Pressed by hand with up to 40 N, this piece slides 20.4 mm down over a date stamp's frame and carries the printing unit with it, then bears a hand's full 150 N at the end of the stroke; 500,000 a year, used indoors. At rest, with heights from the paper and x, y from the middle, the frame is 34.2 × 20 mm with corners bevelled 1.9 × 1.2 mm and top edges 0.8 mm, reaches from 2.5 to 47 mm and stands on a foot 34.6 mm wide; the unit hangs on two 3 mm trunnions at height 27.6 that end at x ±19 and turn half a turn, and a spring 11.5 mm across, of 0.7 mm wire, pushes up at height 69.8 with 2.5 to 10.4 N. An ink tray 29.2 mm wide and 20.8 mm deep, at heights 34 to 41, must slide out to front or back with the handle 2 mm down, and the unit, 28 mm wide, swings out behind at half stroke.

ABS is stiff, takes a good surface and bends enough for a snap fit. One injection-mould core forms the inside from below, and two side cores form the 3.2 mm trunnion holes.

Ramps inside the legs ride over the trunnions, so each leg spreads 1.2 mm once, at assembly. The legs curl round the frame's corners, so their inner edges lie 2.3 mm from the neutral axis, and the trunnions push 20.1 mm below the legs' root at 46.2 mm. As a cantilever that is 3 × 2.3 × 1.2 / 20.1² = 2.0% strain, below the 2.5% or so at which ABS yields.

Long drafted walls would guide loosely. Each corner therefore has two lands 2 mm high with 0.1 mm of play, 22 mm apart overall, which limits tilt to about 0.6°. They are low enough to strip off the core.

Front and back are notched up to 46.2 mm, which leaves 3 mm above the tray when the handle is 2 mm down. Two ribs under the roof land on the frame after 20.4 mm. They meet only its rim, at four spots of about 2.2 mm² each, so a hand's 150 N presses with 150 / (4 × 2.2) = 17 MPa; ABS yields at about 40 MPa. A ring and a 0.5 mm recess centre the spring.

The model, in FreeCAD:

```python
"""Handle."""

import FreeCAD as App
import Part
from FreeCAD import Vector
from math import atan, cos, degrees, radians, sin, sqrt, tan

DRAFT = 0.5  # degrees
SLOPE = tan(radians(DRAFT))
PLAY = 0.15  # a side, between the ring and the spring
FIT = 0.1  # a side, round the trunnions and on the guides
CLOSE = 0.03  # a side, how much the ring narrows over its first half
EDGE = 0.3  # small clearances
STROKE = 20.4
PIVOT_Z = 27.6
PIN_D = 3
FOOT_H = 2.5
FRAME_X, FRAME_TOP, CORNER_X, CORNER_Y = 17.1, 47, 1.9, 1.2
FRAME_Y = 10
SEAT_Z = 42.2
HEAD_LEAD = 0.8
HANDLE_TOP, HANDLE_X, LEG_Z, LEG_R = 71, 20.2, 21.4, 5
FACE_Z, FACE_X, FACE_TOP_X, FLANK_TOP, FLANK_EDGE = 47.1, 14.4, 17.2, 68.2, 1
FACE_Y, FACE_LEAN, FACE_R, FLANK_Y, FLANK_R = 14, 5.5, 7, 10, 4.5
NOTCH_Z, NOTCH_X, NOTCH_TOP_X, NOTCH_BEVEL, FACET_Y, FACET_ANGLE = 46.2, 16.2, 14.3, 1.4, 11.8, 20
STEP_Z, STEP, STEP_END = 36.1, 0.15, 24
HANDLE_ROOF, HANDLE_WALL, INNER_LEAN, INNER_R, RIB_Y, RIB_T = 1.7, 2.8, 1.5, 4.8, 7, 1.2
GUIDE_Y, LAND, RAMP_X = 7.4, 2, 17.8  # of the guides in the corners and the ramps in the legs
SPRING_D = 11.5
SPRING_WIRE = 0.7
SPRING_RECESS = 0.5  # in the handle's roof, so that the coils stay apart at full stroke
SPRING_L = HANDLE_TOP - HANDLE_ROOF + SPRING_RECESS - SEAT_Z
RING_H, RING_LEAD = 3, 0.7
TRUNNION_X = 19


def both_sides(*right):
    """The corners of a symmetrical polygon from those of its right half."""
    return [*right, *[(-x, y) for x, y in reversed(right) if x]]


def prism(points, depth):
    """A solid with an outline in XZ, reaching depth to the front and to the back."""
    outline = Part.makePolygon([Vector(x, -depth, z) for x, z in [*points, points[0]]])
    return Part.Face(outline).extrude(Vector(0, 2 * depth, 0))


def lofted(points, gaps):
    """A solid through outlines of a polygon, each widened by the gap given for its height."""
    wires = []
    for z, gap in gaps.items():
        wire = Part.makePolygon([Vector(x, y, z) for x, y in [*points, points[0]]])
        wires.append(wire.makeOffset2D(gap, join=2) if gap else wire)
    return Part.makeLoft(wires, True, True)


def frame_plan(depth=FRAME_Y):
    """The frame from above; its bevelled corners guide the handle."""
    x = FRAME_X - CORNER_X - (depth - FRAME_Y) * CORNER_X / CORNER_Y
    side = FRAME_X - FRAME_Y * SLOPE
    return both_sides((x, -depth), (side, CORNER_Y - FRAME_Y), (FRAME_X, 0), (side, FRAME_Y - CORNER_Y), (x, depth))


def spring_ring(z):
    """The ring that leads in and centres the upper end of the spring, down from z."""
    radius = SPRING_D / 2 - SPRING_WIRE - PLAY
    points = [(radius - RIB_T, 0), (radius, 0), (radius - CLOSE, -RING_H / 2), (radius - RING_LEAD, -RING_H), (radius - RIB_T + FIT, -RING_H)]
    outline = Part.makePolygon([Vector(x, 0, z + dz) for x, dz in [*points, points[0]]])
    return Part.Face(outline).revolve(Vector(), Vector(0, 0, 1), 360)


def handle_profile(half, lean, top, radius):
    """The handle from the side: half deep at FACE_Z, leaning in toward a rounded top."""
    foot_y, top_y = [half - (z - FACE_Z) * tan(radians(lean)) for z in (LEG_Z - 0.5, top)]
    centre_y, centre_z = top_y - radius * tan(radians(45 - lean / 2)), top - radius
    arc = [
        (centre_y + radius * cos(radians(angle)), centre_z + radius * sin(radians(angle)))
        for angle in (lean, 45 + lean / 2, 90)
    ]
    a, b, c, d, e, f, g, h = [Vector(0, y, z) for y, z in both_sides((foot_y, LEG_Z - 0.5), *arc)]
    curves = [
        Part.LineSegment(a, b),
        Part.Arc(b, c, d),
        Part.LineSegment(d, e),
        Part.Arc(e, f, g),
        Part.LineSegment(g, h),
        Part.LineSegment(h, a),
    ]
    return Part.Wire([curve.toShape() for curve in curves])


def leaning(profile, x, z, slope, side):
    """The profile on a side plane through (x, z) that moves out by slope for each millimetre up."""
    tilted = profile.rotated(Vector(), Vector(0, 1, 0), degrees(atan(side * slope)))
    return tilted.translated(Vector(side * (x - slope * z), 0, 0))


def handle_guides():
    """A drafted rib in each corner, with a low land at each end that runs on the frame and strips off the core."""
    low, high = FOOT_H + STROKE + EDGE, FRAME_TOP - HEAD_LEAD - 2 * EDGE  # clear of the foot, and under the head's bevel
    gaps = {low: FIT, low + LAND: FIT, low + 2 * LAND: FIT + (high - low) * SLOPE, high - LAND: FIT, high: FIT, high + LAND: FIT + EDGE}
    depth = FRAME_Y - GUIDE_Y
    rib = lofted(both_sides((CORNER_Y, -depth), (CORNER_Y, depth)), {low: 0, high + LAND: (high + LAND - low) * SLOPE})
    ribs = [rib.translated(Vector(x, y, 0)) for x in (-FRAME_X, FRAME_X) for y in (-FRAME_Y, FRAME_Y)]
    return ribs[0].multiFuse(ribs[1:]).cut(lofted(frame_plan(), gaps))


def handle_hollow():
    """The room inside the handle, the notch in its front and back, and what lies under the legs."""
    top = FRAME_TOP + STROKE
    hollow = lofted(frame_plan(FACE_Y), {HANDLE_TOP: FIT, LEG_Z - 1: FIT + (HANDLE_TOP - LEG_Z + 1) * SLOPE})
    hollow = hollow.cut(handle_guides())
    ramps = prism(  # ramps that spread the legs over the trunnions
        both_sides((TRUNNION_X + FIT, LEG_Z - 1), (TRUNNION_X + FIT, LEG_Z), (RAMP_X, PIVOT_Z - PIN_D / 2), (RAMP_X, PIVOT_Z)),
        PIN_D / 2 + EDGE,
    )
    profile = handle_profile(FACE_Y - HANDLE_WALL, INNER_LEAN, HANDLE_TOP - HANDLE_ROOF, INNER_R)
    inside = Part.Face(profile.translated(Vector(-HANDLE_X, 0, 0))).extrude(Vector(2 * HANDLE_X, 0, 0))
    hollow = hollow.fuse(ramps).common(inside)
    rib = lofted(both_sides((HANDLE_X, -RIB_T / 2), (HANDLE_X, RIB_T / 2)), {top: 0, HANDLE_TOP: (HANDLE_TOP - top) * tan(radians(1))})
    ribs = rib.translated(Vector(0, -RIB_Y, 0)).fuse(rib.translated(Vector(0, RIB_Y, 0)))  # ribs that land on the frame
    roof = Vector(0, 0, HANDLE_TOP - HANDLE_ROOF)
    recess = Part.makeCylinder(SPRING_D / 2 + EDGE, SPRING_RECESS, roof)  # the spring's recess
    recess = recess.cut(Part.makeCylinder(SPRING_D / 2 - RIB_T, SPRING_RECESS, roof))
    hollow = hollow.cut(ribs).fuse(recess).cut(spring_ring(SEAT_Z + SPRING_L))
    notch = prism(
        both_sides((NOTCH_X + (NOTCH_Z - LEG_Z) * SLOPE, LEG_Z - 1), (NOTCH_X, NOTCH_Z - NOTCH_BEVEL), (NOTCH_TOP_X, NOTCH_Z)),
        FACE_Y + 4,
    )
    bevel = lofted(  # bevel round the notch
        both_sides((HANDLE_X, LEG_Z - 1 - NOTCH_Z), (HANDLE_X, -1.5 * NOTCH_BEVEL), (NOTCH_TOP_X, 0.1)),
        {0: 0, 4: 4 * tan(radians(FACET_ANGLE))},
    )
    bevel.Placement = App.Placement(Vector(0, -FACET_Y, NOTCH_Z), App.Rotation(Vector(1, 0, 0), 90 + DRAFT))
    hollow = hollow.fuse(notch).fuse(bevel).fuse(bevel.rotated(Vector(), Vector(0, 0, 1), 180))
    length, width = 2 * (HANDLE_X + 2), 2 * FACET_Y + LEG_R
    legs = Part.makeBox(length, width, 3 * LEG_R, Vector(-length / 2, -width / 2, LEG_Z))
    legs = legs.makeFillet(LEG_R, [edge for edge in legs.Edges if edge.BoundBox.XLength > length / 2])
    ends = Part.makeBox(length, width, LEG_R, Vector(-length / 2, -width / 2, LEG_Z - LEG_R / 2)).cut(legs)  # rounded ends of the legs
    return hollow.fuse(ends)


def handle_side_cut():
    """The step on the outside of the right leg, and the trunnion's hole."""
    x = HANDLE_X + (STEP_Z - STEP_END) * SLOPE + 0.01
    step = prism([(x, STEP_END), (x + 2, STEP_END), (x + 2, STEP_Z), (HANDLE_X - STEP, STEP_Z)], FACET_Y - 1)
    hole = Part.makeCylinder(PIN_D / 2 + FIT, x + 2 - FRAME_X, Vector(FRAME_X, 0, PIVOT_Z), Vector(1, 0, 0))
    return step.fuse(hole)


splay = (FACE_TOP_X - FACE_X) / (HANDLE_TOP - FACE_Z)
face = handle_profile(FACE_Y, FACE_LEAN, HANDLE_TOP * sqrt(1 + splay**2), FACE_R)
flank = handle_profile(FLANK_Y, DRAFT, FLANK_TOP, FLANK_R)
sections = [
    leaning(flank, HANDLE_X, STEP_Z, -SLOPE, -1),
    leaning(face, FACE_X, FACE_Z, splay, -1),
    leaning(face, FACE_X, FACE_Z, splay, 1),
    leaning(flank, HANDLE_X, STEP_Z, -SLOPE, 1),
]
handle = Part.makeLoft(sections, True, True)
flanks = [side for side in handle.Faces if abs(side.CenterOfMass.x) > HANDLE_X - 0.5]
handle = handle.makeFillet(FLANK_EDGE, [edge for side in flanks for edge in side.Edges if edge.CenterOfMass.z > LEG_Z])
side_cut = handle_side_cut()
handle = handle.cut(handle_hollow()).cut(side_cut).cut(side_cut.mirror(Vector(), Vector(1, 0, 0)))

result = handle.removeSplitter()
Part.show(result)
```
